- Ballast for the nose of a floor-cleaning robot. A full bin at the rear would otherwise tip it back.
- Datum: the caster's swivel axis, at the height of the plastic shelf that carries the ballast. The drive axle lies 126 mm behind it.
- Needed: at least 30 kg mm of moment ahead of the drive axle.
- A round post, 8.6 mm across, stands on the datum axis. With the caster's stem and clip it is 13.4 mm tall, and it must stay free.
- Two M3 screws come up through the shelf, 30 mm behind the datum and 12 mm to either side. They reach 6 mm above the shelf. The shelf is PC-ABS; its screw holes are 3.4 mm wide, and it ends 5.3 mm behind the screws' axes.
- Free room: 26 mm to either side, 11 mm forward, 37 mm rearward, 23 mm up.
- Shock in the parcel: 50 g. Indoor air, some damp.
- 60,000 a year.

The room is small and the moment large, so density decides. Steel at 7.85 g/cm³ does it with a plain block.

A flat bar of 45 x 20 mm, sawn to 46 mm, reaches from 10 mm ahead of the caster's axis to 36 behind. Less its holes it weighs 0.31 kg. Its middle is about 113 mm ahead of the drive axle, which gives 35 kg mm against the 30 asked for.

A 10 mm hole right through clears the 8.6 mm post by 0.7 mm all round. Drilling through is simpler than a blind pocket 14 mm deep, and costs only 4 g more.

The two M3 holes are threaded 8 mm deep and drilled 10, so screws that reach in 6 mm can't bottom. At 50 g the block pulls with 0.31 x 9.81 x 50 = 152 N. Its middle lies 17 mm ahead of the screws and the shelf ends 5.3 mm behind them, so the block pries on that edge: 152 x (17 + 5.3) / 5.3 = 640 N, or 320 N a screw. That is little for M3 in steel. Under a 5.6 mm head it presses the shelf with 21 MPa, less than half of what PC-ABS yields at. Zinc plating keeps off rust.

The part in build123d (millimetres):

```python
"""Counterweight. A length of flat bar; the caster's socket stands in its bore.

The origin is at the drive axle, 126 mm behind the caster's axis, at the height of the shelf; -y is forward.
"""

import math
from build123d import *

DRAFT = 0.6  # deg, the default of pad and pocket; this part has no draft
SIDES = (1, -1)  # left, right
WEIGHT_W, WEIGHT_H, WEIGHT_Y0, WEIGHT_Y1, WEIGHT_BORE = 45, 20, -136, -90, 10  # 0.3 kg of steel over the caster balances a full tank
WEIGHT_SCREWS, WEIGHT_THREAD, WEIGHT_TAP = [(s * 12, -96) for s in SIDES], 3, (2.5, 8, 10)  # M3: drill, depth of thread, depth of hole
CASTER_Y = -126


def tan(a):
    return math.tan(math.radians(a))


def upward(face):
    return face if face.normal_at().Z > 0 else -face


def disc(d, at=(0, 0)):
    with BuildSketch() as sketch:
        with Locations(at):
            Circle(d / 2)
    return sketch.face()


def rect(x0, x1, y0, y1, r=0):
    with BuildSketch() as sketch:
        with Locations(((x0 + x1) / 2, (y0 + y1) / 2)):
            RectangleRounded(abs(x1 - x0), abs(y1 - y0), r) if r else Rectangle(abs(x1 - x0), abs(y1 - y0))
    return sketch.face()


def poly(*corners):
    """A polygon; a third number rounds that corner."""
    with BuildSketch() as sketch:
        Polygon(*[c[:2] for c in corners], align=None)
        for x, y, r in [c for c in corners if len(c) == 3]:
            fillet(sketch.vertices().sort_by_distance((x, y, 0))[0], r)
    return upward(sketch.face())


def prism(outline, z0, z1, draft=0, on=Plane.XY):
    """The outline, lying at z0, extruded to z1; with draft it narrows on the way."""
    with BuildPart() as body:
        extrude(outline, amount=abs(z1 - z0), taper=draft)
    solid = body.solid() if z1 > z0 else body.solid().mirror(Plane.XY)
    return on.offset(z0).location * solid


def pad(outlines, z0, z1, draft=DRAFT, on=Plane.XY, mode=Mode.ADD):
    add([prism(o, z0, z1, draft, on) for o in (outlines if isinstance(outlines, list) else [outlines])], mode=mode)


def pocket(outlines, z0, z1, draft=DRAFT, on=Plane.XY):
    pad(outlines, z0, z1, draft, on, Mode.SUBTRACT)


def holes(points, d, z0, z1, on=Plane.XY):
    pocket([disc(d, p) for p in points], z0, z1, 0, on)


def revolved(*profile, at=(0, 0)):
    """A body of revolution about z from corners (r, z)."""
    with BuildPart() as body:
        revolve(Plane.XZ * poly(*profile), axis=Axis.Z)
    return Pos(*at) * body.solid()


def tapped(d, tap, at=(0, 0)):
    """A blind tapped hole that goes up from z = 0."""
    drill, thread, deep = tap
    return revolved((0, 0), (d / 2, 0), (d / 2, thread), (drill / 2, thread), (drill / 2, deep), (0, deep + drill / 2 / tan(59)), at=at)


with BuildPart() as part:
    pad(rect(-WEIGHT_W / 2, WEIGHT_W / 2, WEIGHT_Y0, WEIGHT_Y1), 0, WEIGHT_H, 0)
    holes([(0, CASTER_Y)], WEIGHT_BORE, 0, WEIGHT_H)
    add([tapped(WEIGHT_THREAD, WEIGHT_TAP, p) for p in WEIGHT_SCREWS], mode=Mode.SUBTRACT)

result = part.part
```
